- Closes the top of a water turbine's chamber in a pool cleaner and leads the water up to a hose swivel. 60,000 a year.
- Datum: turbine shaft axis, mid-width.
- Lower housing: meets the cover 4 mm above datum. Its chamber is 51.8 mm wide, with a 44.5 mm radius centred 3.4 mm forward and 4 mm up.
- Turbine hub: round collars, 16.3 mm, pass through both chamber walls.
- Swivel: vertical axis 28.4 mm forward. Its 38 mm foot turns in the outlet; its thrust rings, 46 mm outside, rest 53.1 mm up.
- Three 4.2 mm screws come down through an outer shell at 47.9 mm height into posts whose tops, at 12.5 mm, each carry a 6.8 mm cone 1.4 mm high. They stand at ±33.5 mm across, 20.6 mm back, and on the centreline 57.7 mm forward.
- Three 6.35 mm shafts, pushed in from the right, end 74.5 mm right of datum, at 0, 21.6 and 50.3 mm forward. They must not slide out. The two front ones carry gears, 31.4 mm across, 32 to 44 mm right of datum.
- Up to 30 kPa of suction, when the inlet is blocked; pool water.

One ABS moulding can do all four jobs: roof, outlet, screw spacers and shaft stop. Suction at 30 kPa over roughly 89 × 52 mm pulls with only about 140 N, so a 3 mm roof is ample. The flat end walls, 2.8 mm thick, bend more: even a strip 89 mm long, built in at its ends, would see only 0.030 × 89² / (2 × 2.8²), about 15 MPa, against some 40 MPa for ABS.

The roof follows the 44.5 mm radius. Arched cut-outs of 17 mm diameter leave about 0.35 mm round the hub's collars, which limits the leak without a rubbing seal. The outlet's bore is 38.4 mm at the top, where the swivel turns, and widens downward so that the core can leave.

Three hollow pillars, 9.4 mm across, fill the height between posts and shell. The screws pass through them and clamp the cover, so it needs no screws of its own. Cone-shaped seats at their feet centre them on the posts.

Two arms reach out to the right and end in a bar with three fingers, about 0.5 mm beyond the shafts' ends. The arms run 18 mm above the axes, clear of the gears, which reach 15.7 mm. The fingers reach 2.5 mm below the axes, and so replace three separate retainers. Everything is open downward or upward, so the mould needs no slides.

The model, in build123d:

```python
"""Turbine cover. x points right, y forward and z up; the turbine shaft's axis lies at y = MAIN_Y, 10.4 mm behind the origin."""

import functools
import math
from build123d import *

DRAFT = 0.65
WALL = 3
MODULE = 1.25
PINION_Z = 11
IDLER_Z = 23
DRIVE_Z = 26
PINION_SHIFT = 0.25
WHEEL_MODULE = 1
SHAFT_Z = 9
RING_Z = 150
DRIVE_Y = WHEEL_MODULE * (RING_Z - SHAFT_Z) / 2
IDLER_2_Y = DRIVE_Y - MODULE * (DRIVE_Z + IDLER_Z) / 2
IDLER_1_Y = IDLER_2_Y - MODULE * IDLER_Z
MAIN_Y = IDLER_1_Y - MODULE * ((IDLER_Z + PINION_Z) / 2 + PINION_SHIFT)
SHAFT_END_X = 74.5
CHAMBER_Y, CHAMBER_R, CHAMBER_X, HOUSING_X = -7, 44.5, 25.9, 28.7
RACE_R = CHAMBER_Y + CHAMBER_R - MAIN_Y  # the lower housing's front wall, about the shaft; the cover's roof does not use it
HUB_D = 16.8
HUB_GAP = 0.35
HUB_DRAFT = 0.55
SEAM_Z = 4
POST_D, POST_TOP, POST_TIP_D = 9.4, 12.5, 6.8
SWIVEL_Y = 18
NECK_D = 45
NECK_TOP = 53.1
SPIGOT_D = 38
SCREWS = ((-33.5, -31), (33.5, -31), (0, SWIVEL_Y + 29.3))
SCREW_D = 4.2
SCREW_Z = 51.2
LADDER_X, LADDER_Z, STRINGERS = SHAFT_END_X + 0.3, 18, (0.5, 24)
SHELL = 3.3
PLAN, SIDE = Plane.XY, Plane.YZ
REAR = Plane((0, 0, 0), (0, 0, 1), (0, 1, 0))  # z across, x up, y along
CUT = Mode.SUBTRACT


def lean(depth, angle=DRAFT):
    return abs(depth) * math.tan(math.radians(angle))


def polar(r, angle):
    return r * math.cos(math.radians(angle)), r * math.sin(math.radians(angle))


def rectangle(u0, u1, v0, v1, r=0):
    return [(u0, v0, r), (u1, v0, r), (u1, v1, r), (u0, v1, r)]


def runs(corners, inset=0):
    """The lines (two points) and arcs (three) round corners (u, v) or (u, v, radius), moved inward by inset."""
    points = [Vector(*c[:2]) for c in corners]
    ring = list(zip(points[-1:] + points, points, points[1:] + points[:1]))
    way = sum(p.cross(q).Z for _, p, q in ring)
    bends = []
    for (before, p, after), corner in zip(ring, corners):
        a, b = (before - p).normalized(), (after - p).normalized()
        half, middle = math.acos(a.dot(b)) / 2, (a + b).normalized()
        shift = inset if way * b.cross(a).Z > 0 else -inset
        p += middle * (shift / math.sin(half))
        r = max(corner[2] - shift, 0.1) if corner[2:] and corner[2] else 0
        bends.append((p + a * (r / math.tan(half)), p + middle * (r / math.sin(half) - r), p + b * (r / math.tan(half))))
    return [run for bend, following in zip(bends, bends[1:] + bends[:1]) for run in (bend, (bend[2], following[0])) if (run[0] - run[-1]).length > 1e-6]


def edge(run):
    return Edge.make_three_point_arc(*run) if len(run) == 3 else Edge.make_line(*run)


def outline(corners, inset=0):
    return Face(Wire([edge(run) for run in runs(corners, inset)]))


def ruled(low, high):
    """The flat, conical or ruled face between two lines or arcs."""
    if len(low) == 2:
        corners = [*low, *high[::-1]]
        if abs((corners[1] - corners[0]).cross(corners[3] - corners[0]).normalized().dot(corners[2] - corners[0])) < 1e-7:
            return Face(Wire.make_polygon(corners))
    else:
        arc, normal = edge(low), (low[1] - low[0]).cross(low[2] - low[1])
        axis, sweep = Axis(arc.arc_center, normal), math.degrees(arc.length / arc.radius)
        if (Vertex(high[0]).rotate(axis, sweep).center() - high[2]).length < 1e-7:
            return Face.revolve(Edge.make_line(low[0], high[0]), sweep, axis)
    return Face.make_surface_from_curves(edge(low), edge(high))


def between(plane, first, start, second, end):
    """The straight loft from one outline's runs at start to another's at end, along the plane's normal."""
    low, high = ([[plane.from_local_coords((p.X, p.Y, w)) for p in run] for run in ring] for ring, w in ((first, start), (second, end)))
    caps = [Face(Wire([edge(run) for run in ring])) for ring in (low, high)]
    return Solid(Shell([ruled(a, b) for a, b in zip(low, high)] + caps))


def prism(plane, corners, start, end, draft=DRAFT, inset=0):
    """The outline at start, narrowing by the draft toward end."""
    if not draft:
        return Solid.extrude(outline(corners, inset).moved(plane.offset(start).location), plane.z_dir * (end - start))
    return between(plane, runs(corners, inset), start, runs(corners, inset + lean(end - start, draft)), end)


def peg(plane, at, d, start, end, draft=DRAFT):
    """A round of diameter d at start, narrowing by the draft toward end."""
    foot = Plane(plane.from_local_coords((*at, start)), plane.x_dir, plane.z_dir * (end - start))
    if not draft:
        return Solid.make_cylinder(d / 2, abs(end - start), foot)
    return Solid.make_cone(d / 2, d / 2 - lean(end - start, draft), abs(end - start), foot)


def slab(x0, x1, widest, draft=DRAFT):
    """All between x0 and x1, whose faces lean in above and below the height widest."""
    k = min(lean(120, draft), (x1 - x0) / 2 - 0.05)
    h = k / lean(1, draft)
    return prism(REAR, [(widest, x0), (widest + h, x0 + k), (widest + h, x1 - k), (widest, x1), (widest - h, x1 - k), (widest - h, x0 + k)], -130, 130, 0)


def web(corners, x0, x1, widest, inset=0):
    """A side outline between x0 and x1, drafted for a mould that parts at the height widest."""
    return prism(SIDE, corners, x0 - 1, x1 + 1, 0, inset) & slab(x0, x1, widest)


def chamber(wall, x, top, edge=0):
    """The lower or the top half of the turbine's chamber, of half width x, wall outside its room."""
    r, race, front = CHAMBER_R + wall, RACE_R + wall, CHAMBER_Y + CHAMBER_R + wall
    with BuildPart() as drum:
        with BuildSketch(SIDE):
            with BuildLine():
                rear = CenterArc((CHAMBER_Y, SEAM_Z), r, 180, -180 if top else 90)
                if top:
                    Line(rear @ 1, rear @ 0)
                else:
                    foot, start = SEAM_Z - r, polar(race, -2)
                    lip = (MAIN_Y + math.sqrt(race ** 2 - foot ** 2), foot)
                    Line(rear @ 1, lip)
                    run = RadiusArc(lip, (MAIN_Y + start[0], start[1]), -race)
                    Polyline(run @ 1, (front + 0.05, SEAM_Z), rear @ 0)
            make_face()
        extrude(amount=x + 1, both=True)
        add(slab(-x, x, SEAM_Z), mode=Mode.INTERSECT)
        if edge:
            fillet([e for e in drum.edges() if abs(e.center().X) > x - 1 and abs(e.center().Z - SEAM_Z) > 1], edge)
    return drum.part


COLLAR_BORE = HUB_D - 2 * lean(CHAMBER_X, HUB_DRAFT) + 2 * HUB_GAP


def pillar_tie(x, y):
    return rectangle(x * 0.8, x, y - 3.4, y + 3.4) if x else rectangle(-1.3, 1.3, y - 9, y)


@functools.cache
def make_turbine_cover():
    """Upper half of the chamber, with the outlet, three pillars and the ladder that traps the main and idler shafts"""
    with BuildPart() as cover:
        add(chamber(WALL, HOUSING_X, True, 4))
        add(peg(PLAN, (0, SWIVEL_Y), NECK_D + 2 * lean(NECK_TOP - SEAM_Z), SEAM_Z, NECK_TOP) & prism(PLAN, rectangle(-40, 40, -20, SCREWS[2][1] - POST_D / 2 - 0.6), 0, 60, 0))
        for x, y in SCREWS:
            top = SCREW_Z - SHELL
            add(peg(PLAN, (x, y), POST_D, POST_TOP, top))
            add(prism(PLAN, pillar_tie(x, y), POST_TOP, top - 8))
            add([peg(PLAN, (x, y), POST_TIP_D + 0.2, POST_TOP, POST_TOP + 1.6, 8), *(peg(PLAN, (x, y), SCREW_D + 1, end, (POST_TOP + top) / 2) for end in (POST_TOP, top))], mode=CUT)
        for y in STRINGERS:
            stringer = [(LADDER_Z, CHAMBER_X), (LADDER_Z, LADDER_X + 1), (LADDER_Z + 7, LADDER_X + 1), (LADDER_Z + 16, CHAMBER_X)]
            add(prism(REAR, stringer, y - 2, y + 2, 0) & prism(PLAN, rectangle(0, 90, y - 1.4, y + 1.4), LADDER_Z, 50))
        bar = [(MAIN_Y - 6, LADDER_Z), (MAIN_Y - 5.8, LADDER_Z + 7), (IDLER_2_Y + 6.8, LADDER_Z + 7), (IDLER_2_Y + 7, LADDER_Z), (IDLER_2_Y + 6.8, 7)]
        for y in (IDLER_2_Y, IDLER_1_Y, MAIN_Y):
            bar += [(y + 3.1, 7), (y + 2.9, -2.5), (y - 2.9, -2.5), (y - 3.1, 7)]
        add(web(bar + [(MAIN_Y - 5.8, 7)], LADDER_X, LADDER_X + WALL, LADDER_Z))
        add(chamber(0, CHAMBER_X, True), mode=CUT)
        add(peg(PLAN, (0, SWIVEL_Y), SPIGOT_D + 0.4 + 2 * lean(NECK_TOP - SEAM_Z), SEAM_Z, NECK_TOP), mode=CUT)
        add(peg(SIDE, (MAIN_Y, 0), COLLAR_BORE, -HOUSING_X - 1, HOUSING_X + 1, 0), mode=CUT)
    return cover.part


result = make_turbine_cover()
```
